Three of these jaws hook behind a gear and pull it off its shaft. Datum: the pivot, x outward from the tool's axis, y up.

- Pivot: a 10 mm bolt between two straps 15 mm apart, which together pull on it with up to 41 kN. The straps are 23 mm wide and swing past the jaw's sides.
- A second way of hanging it, which sets the jaw 14 mm further out and 24 mm lower, for large gears.
- Lower hook: grips upward at y = −90, reaching inward from x = 17.5 to 9, with 15 kN.
- Upper end: a locking disc bears on its inner edge, near x = −33, and pushes outward with up to 24 kN at y = 57.
- The upper end is also a hook, gripping downward at y = 78 and reaching outward from x = −18 to −10, for use with the jaw turned over.
- Oil, damp and drops.
- 18,000 a year.

The disc's push sets the section: 24 kN at 57 mm is 1,370 N m at the pivot. A shank 25 mm wide and 13 mm thick, with its boss and hole, sees about 1,000 MPa of bending, 1,150 at its estimated peak. Hardened 42CrMo4 yields near 1,300. A 20 mm shank would reach about 1,580.

The jaw is an S, to join a hook outside the pivot to an upper end inside it. At 18,000 a year it is drop forged lying flat, with the parting in the middle plane and 5° draft. The flanks are sunk to a 10.5 mm web between the hooks.

The hooks widen to 20 mm. The lower one thickens from 4.5 mm at the nose to 9 mm at the root.

A second hole, 28 mm from the first, gives the other hanging position. The working boss is milled to 15 mm and the spare one to 14.4 mm, so it swings between the straps with play. Gripping faces are milled too, then the jaw is hardened and painted.

The model, in FreeCAD:

```python
"""Jaw."""

import FreeCAD as App
import Part
from FreeCAD import Vector
from math import atan2, cos, radians, sin, tan

DRAFT = 5  # of the forgings
LUG_W = 15
PIVOT_D, PIVOT_SINK = 10.2, 11.2
SLANT, HOLE_PITCH = 30, 28  # the line of the two holes
INNER, OUTER = -12, 13  # the edges of the middle, square to that line
TAIL_IN, TAIL_OUT, TAIL_TIP, TAIL_ROOT, TAIL_TOP = -33.5, -18, -10, 78, 90
FOOT_IN, FOOT_OUT, FOOT_TIP, FOOT_ROOT, FOOT_SOLE = 17.5, 34.5, 9, -90, -99
TAIL_IN_R, TAIL_OUT_R, FOOT_IN_R, FOOT_OUT_R = 110, 55, 110, 140
TOE_R = 3  # both gripping faces stand square to the shank, so they lie flat behind a large gear and hook under a small one
NOSE_T, NOSE_R, HEAD_R, JAW_EDGE = 6.5, 2.2, 8, 1.2
JAW_T, HOOK_W, TAIL_FLARE, FOOT_FLARE = 13, 20, (64, 76), (-80, -90)
BOSS_D, BOSS_EDGE, RIM_W, WEB_T, RECESS_FROM, RECESS_TO = 20, 2, 3.5, 10.5, -76, 61
BOSS_WIDTHS = LUG_W, LUG_W - 0.6  # the spare boss swings in between the straps with play
BOSS_STOCK, TOE_STOCK = 1.1, 2  # forged on bosses and gripping faces
JAW_HOLES = [(0, 0), (-HOLE_PITCH * sin(radians(SLANT)), HOLE_PITCH * cos(radians(SLANT)))]


def outline(corners, inset=0):
    """A polygon through (x, y) or (x, y, corner radius), drawn in by the inset if it runs counterclockwise."""
    points = [Vector(*corner[:2]) for corner in corners]
    bends = []
    for i, (x, y, *radius) in enumerate(corners):
        before = (points[i] - points[i - 1]).normalize()
        after = (points[(i + 1) % len(points)] - points[i]).normalize()
        turn = atan2(before.cross(after).z, before.dot(after))
        both = before + after
        point = points[i] + Vector(-both.y, both.x, 0) * (inset / (1 + before.dot(after)))
        if radius:
            r = radius[0] - inset if turn > 0 else radius[0] + inset
            reach = r * tan(abs(turn) / 2)
            middle = point + (after - before).normalize() * (r / cos(turn / 2) - r)
            bends.append((point - before * reach, middle, point + after * reach))
        else:
            bends.append((point, None, point))

    edges = []
    for i, (start, middle, end) in enumerate(bends):
        edges.append(Part.LineSegment(bends[i - 1][2], start).toShape())
        if middle:
            edges.append(Part.Arc(start, middle, end).toShape())
    return Part.Wire(edges)


def top_rim(half):
    """The edges between the top of half a forging and its drafted walls."""
    rim = []
    for face in half.Faces:
        u0, u1, v0, v1 = face.ParameterRange
        if abs(face.normalAt((u0 + u1) / 2, (v0 + v1) / 2).z) < 0.2:
            rim += [edge for edge in face.Edges if edge.BoundBox.ZMin > JAW_T / 4]
    return rim


def flanks(inset=0):
    """The S of the jaw: two bends of its inner edge going down, and two of its outer edge going up."""
    def bend(x, edge, radius):
        return x, (edge - x * cos(radians(SLANT))) / sin(radians(SLANT)), radius

    inner = [bend(TAIL_IN + inset, INNER + inset, TAIL_IN_R - inset), bend(FOOT_IN + inset, INNER + inset, FOOT_IN_R + inset)]
    outer = [bend(FOOT_OUT - inset, OUTER - inset, FOOT_OUT_R - inset), bend(TAIL_OUT - inset, OUTER - inset, TAIL_OUT_R + inset)]
    return inner, outer


def panel(inset=0):
    """The outline of the sunk flank, drawn in by the inset."""
    inner, outer = flanks(RIM_W)
    low, high = RECESS_FROM + inset, RECESS_TO - inset
    strip = outline([*inner, (FOOT_IN + RIM_W, FOOT_SOLE), (FOOT_OUT - RIM_W, FOOT_SOLE),
                     *outer, (TAIL_OUT - RIM_W, TAIL_TOP), (TAIL_IN + RIM_W, TAIL_TOP)], inset)
    block = Part.Face(strip).extrude(Vector(0, 0, 1))
    block = block.common(Part.makeBox(-2 * TAIL_IN, high - low, 3, Vector(TAIL_IN, low, -1)))
    corners = [edge for edge in block.Edges if edge.BoundBox.ZLength > 0.5
               and min(abs(edge.CenterOfMass.y - low), abs(edge.CenterOfMass.y - high)) < 0.01]
    block = block.makeFillet(2.5 - inset, corners)
    return min(block.Faces, key=lambda face: face.CenterOfMass.z).OuterWire


def toe(side):
    """The room over a hook (1 the foot, -1 the tail): in along the gripping face, and up just clear of the shank."""
    x, y = (FOOT_IN, FOOT_ROOT) if side > 0 else (TAIL_OUT, TAIL_ROOT)
    length, height, clear = 14, 5.5, 0.2
    room = [(-length, 0), (-clear, 0), (-clear, height), (-length, height)]
    return [(x + side * u, y + side * v) for u, v in room]


def jaw_forging():
    inner, outer = flanks()
    over, under = FOOT_ROOT + TOE_STOCK, TAIL_ROOT - TOE_STOCK
    foot = [(FOOT_IN, over, TOE_R), (FOOT_TIP, over, NOSE_R), (FOOT_TIP, over - NOSE_T, NOSE_R),
            (FOOT_IN - 2, FOOT_SOLE, 6), (FOOT_OUT, FOOT_SOLE, NOSE_R)]
    tail = [(TAIL_OUT, under, TOE_R), (TAIL_TIP, under, NOSE_R), (TAIL_TIP, under + NOSE_T, NOSE_R), (TAIL_IN, TAIL_TOP, HEAD_R)]
    corners = inner + foot + outer + tail
    top = outline(corners, HOOK_W / 2 * tan(radians(DRAFT))).translated(Vector(0, 0, HOOK_W / 2))
    half = Part.makeLoft([outline(corners), top], True, True)

    # the shank is thinner than the hooks
    thinning = Part.Face(outline([
        (FOOT_SOLE, HOOK_W), (FOOT_SOLE, HOOK_W / 2), (FOOT_FLARE[1], HOOK_W / 2, 5), (FOOT_FLARE[0], JAW_T / 2, 15),
        (TAIL_FLARE[0], JAW_T / 2, 15), (TAIL_FLARE[1], HOOK_W / 2, 5), (TAIL_TOP, HOOK_W / 2), (TAIL_TOP, HOOK_W)]))
    width = FOOT_OUT - TAIL_IN
    thinning.Placement = App.Placement(Vector(-width, 0, 0), App.Rotation(Vector(1, 1, 1), 120))  # x, y to y, z
    half = half.cut(thinning.extrude(Vector(2 * width, 0, 0)))
    half = half.makeFillet(JAW_EDGE, top_rim(half))

    # the sunk flank
    depth = (JAW_T - WEB_T) / 2
    mouth = panel().translated(Vector(0, 0, JAW_T / 2))
    floor = panel(depth * tan(radians(35))).translated(Vector(0, 0, WEB_T / 2))
    half = half.cut(Part.makeLoft([mouth, floor], True, True))

    boss_h = LUG_W / 2 + BOSS_STOCK
    cone = Part.makeCone(BOSS_D / 2, BOSS_D / 2 - boss_h * tan(radians(DRAFT)), boss_h)
    top_edge = max(cone.Edges, key=lambda edge: edge.CenterOfMass.z)
    boss = cone.makeChamfer(BOSS_EDGE, [top_edge])  # the chamfers lead the bosses in between the straps
    for x, y in JAW_HOLES:
        half = half.fuse(boss.translated(Vector(x, y, 0)))
    return half.fuse(half.mirror(Vector(0, 0, 0), Vector(0, 0, 1))).removeSplitter()


jaw = jaw_forging()
for tip, root, *rest in (toe(1), toe(-1)):  # milled gripping faces
    room = Part.Face(outline([tip, (*root, TOE_R), *rest]))
    jaw = jaw.cut(room.translated(Vector(0, 0, -HOOK_W)).extrude(Vector(0, 0, 2 * HOOK_W)))
for (x, y), width in zip(JAW_HOLES, BOSS_WIDTHS):  # the bosses are faced and drilled
    for side in (1, -1):
        face = Vector(x, y, side * width / 2)
        jaw = jaw.cut(Part.makeCylinder(BOSS_D / 2, BOSS_EDGE, face, Vector(0, 0, side)))
        jaw = jaw.cut(Part.makeCone(PIVOT_SINK / 2, 0, PIVOT_SINK / 2, face, Vector(0, 0, -side)))
    jaw = jaw.cut(Part.makeCylinder(PIVOT_D / 2, HOOK_W, Vector(x, y, -HOOK_W / 2)))

result = jaw
Part.show(result)
```
